- Covers the hoses and the small energy chain on a fast vertical arm, and gives the machine its front.
- Fixed to two end plates, each 10 mm thick and 103.6 mm wide, with 780 mm between them.
- Datum: the plates' front edge, whose corners are rounded to a radius of 8 mm. Each plate has M4 threads in both side edges, 40.3 and 70.3 mm behind it.
- A cylinder's support passes 80 mm behind the datum on the left.
- On the right, the screws of a sliding depth stop lie 73.3 mm behind the datum. They must be reached with the cover on, anywhere between the plates.
- Motion: 1.2 m/s, stopped within 14 mm.
- The arm's back may stay open. 300 a year.

Stopping from 1.2 m/s in 14 mm means about 50 m/s², so a light cover matters more than a stiff one. I fold a channel from 1.2 mm 5052 sheet, 800 mm long, 106 mm wide and 80 mm deep. It weighs about 0.63 kg and pulls some 32 N on eight M4 screws.

The inside width equals the plates', so the flanges lie flat on their edges, and the front stands 0.5 mm off them. The holes are 5 mm, which takes up the error of two bends. An inside bend radius of 6.5 mm softens the front corners.

The flanges end 78.3 mm behind the datum, short of the cylinder's support. The right one is cut back another 14 mm between the plates, which bares the depth stop's screws along the whole travel. Tabs 14 mm long remain at its ends for the rear fixing screws. Laser and brake need no tools of their own, and powder coat finishes it.

The model, in build123d:

```python
"""Arm cover, lying on its front: z = 0 is the front's outer face, 1.7 mm ahead of the datum. z runs back, y up the arm, and the right side is at -x."""

import math
from build123d import *

PX = Vector(1, 0, 0)
SIDES = (-1, 1)
CUT = Mode.SUBTRACT
CLEARANCE = {3: 3.4, 4: 4.5, 5: 5.5, 6: 6.6, 8: 9, 10: 11}
SHEET = 1.5
ARM_L = 780
PLATE_T = 10
GUARD_X, GUARD_Y, GUARD_R = (-5, 75), (-71, 35), 6.5  # the cover's outside, forward and to the right of an upright axis 73.3 mm behind the datum; inside bend radius
GUARD_SCREWS = (3, 33)
GUARD_T, GUARD_CUT, GUARD_TAB = 1.2, 14, 14  # the right flange is cut back for the key to the depth stop's screws


def arcs(circles, inset=0):
    """A face bounded by arcs (x, y, radius; negative if hollow) and the tangents between them, anticlockwise."""
    circles = [(Vector(x, y), r - inset) for x, y, r in circles]
    runs = []
    for (a, ra), (b, rb) in zip(circles, circles[1:] + circles[:1]):
        out = (b - a).normalized().rotate(Axis.Z, -math.degrees(math.acos((ra - rb) / (b - a).length)))
        runs.append((a + out * ra, b + out * rb))
    edges = []
    for (start, end), (following, _) in zip(runs, runs[1:] + runs[:1]):
        edges.append(Edge.make_line(start, end))
        if (following - end).length > 1e-6:
            edges.append(Edge.make_tangent_arc(end, end - start, following))
    return Face(Wire(edges))


def outline(corners):
    """A face through corners (x, y), or (x, y, radius) where they are rounded, anticlockwise."""
    points, circles = [Vector(c[0], c[1]) for c in corners], []
    for k, corner in enumerate(corners):
        back, on = (points[k - 1] - points[k]).normalized(), (points[(k + 1) % len(points)] - points[k]).normalized()
        r = corner[2] if len(corner) > 2 else 0
        centre = points[k] + (back + on) * (r / abs(back.cross(on).Z)) if r else points[k]
        circles.append((centre.X, centre.Y, math.copysign(r, on.cross(back).Z)))
    return arcs(circles)


def block(x, y, z, mode=Mode.ADD):
    add(Solid.make_box(max(x) - min(x), max(y) - min(y), max(z) - min(z), Plane((min(x), min(y), min(z)))), mode=mode)


def holes(d, places, way, depth):
    add([Solid.make_cylinder(d / 2, depth, Plane(Vector(at), z_dir=way)) for at in places], mode=CUT)


def channel(width, depth, r, t=SHEET):
    """The section of a sheet folded up at both sides."""
    w = width / 2
    return outline([(-w, 0, r + t), (w, 0, r + t), (w, depth), (w - t, depth), (w - t, t, r), (t - w, t, r), (t - w, depth), (-w, depth)])


width, depth, length = GUARD_Y[1] - GUARD_Y[0], GUARD_X[1] - GUARD_X[0], ARM_L + 2 * PLATE_T
with BuildPart() as cover:
    extrude(Plane.XZ * channel(width, depth, GUARD_R, GUARD_T), length / 2, both=True)
    block((-width, 0), (GUARD_TAB - length / 2, length / 2 - GUARD_TAB), (depth - GUARD_CUT, depth), CUT)
    holes(CLEARANCE[4] + 0.5, [(-width / 2, s * (length - PLATE_T) / 2, GUARD_X[1] - x) for s in SIDES for x in GUARD_SCREWS], PX, width)

result = cover.part
```
